Each motor of a cargo drone sits on a mount above the end of its round arm. Two of these caps, from below, clamp the mount to the arm.

From the arm's axis, with the rotor's axis as zero along it:
- The arm's end is 30 mm in diameter, in aluminium.
- The mount is 48 mm wide. Its lower face lies 0.5 mm above the arm's axis.
- The mount has M4 threads, open downward and usable up to 12 mm above the axis, at 19.5 mm to either side and 11 mm before and behind the rotor.
- Each cap has 22 mm of the arm's length.
- The rotor lifts with 100 N and turns the mount with 3.8 N m about the vertical. A dowel elsewhere sets the mount's angle.
- Outdoors, in rain.
- 480 a year.

The cap must pull the mount down on the tube without closing on it first. Its upper face therefore lies 0.5 mm below the axis, which leaves a 1 mm gap to the mount for the screws to draw on.

It is milled from 6061-T6. The section is the same over its whole 18 mm length, so outline and 30 mm seat are cut together from one end, and the other end is only faced. Only the ears' undersides are left for a third setup, from below, in which the screw holes are drilled too. Their corner with the step is sharp: cut from the end, with anything over a 2 mm cutter, it would keep a radius that the screw's head rides on.

The screws' heads sit on ears 11 mm below the axis. A stock M4 × 20 then reaches 9 mm above it, with 8.5 mm in the mount's thread. The ears reach out to the mount's full width of 48 mm, and a 7 mm head clears the step beside it by 1 mm.

Under the tube the wall is 3 mm at its thinnest. The belly's corners are cut off at a slope to save mass at the arm's tip.

CAD program (FreeCAD, mm):

```python
"""Mount cap. Built the way up that it hangs, under the arm's axis.
X runs along the arm from the cap's own middle, which sits 11 mm before or behind the rotor's axis."""

import FreeCAD as App
import Part
from FreeCAD import Vector

CLEAR_M4 = 4.5
ARM_D = 30
MOUNT_W = 48
MOUNT_H = 18
CLAMP_GAP = 1
CLAMP_L = 18
CLAMP_EAR = 11
POD_SCREW = (11, 19.5)


def bore(piece, places, d, start, end):
    """Round holes along Z of each place, in the piece being built."""
    holes = [Part.makeCylinder(d / 2, abs(end - start), Vector(x, y, min(start, end))) for x, y in places]
    return piece.cut(holes)


half = [(MOUNT_W / 2, -CLAMP_GAP / 2), (MOUNT_W / 2, -CLAMP_EAR), (ARM_D / 2, -CLAMP_EAR), (ARM_D / 2, -CLAMP_EAR - 2), (6, -MOUNT_H)]
outline = [(-y, z) for y, z in half] + half[::-1]
points = [Vector(-CLAMP_L / 2, y, z) for y, z in outline]
profile = Part.Face(Part.makePolygon(points + points[:1]))
cap = profile.extrude(Vector(CLAMP_L, 0, 0))

arm = Part.makeCylinder(ARM_D / 2, CLAMP_L + 2, Vector(-CLAMP_L / 2 - 1, 0, 0), Vector(1, 0, 0))
cap = cap.cut(arm)
cap = bore(cap, [(0, -POD_SCREW[1]), (0, POD_SCREW[1])], CLEAR_M4, -CLAMP_EAR, 0)

result = cap
Part.show(result)
```
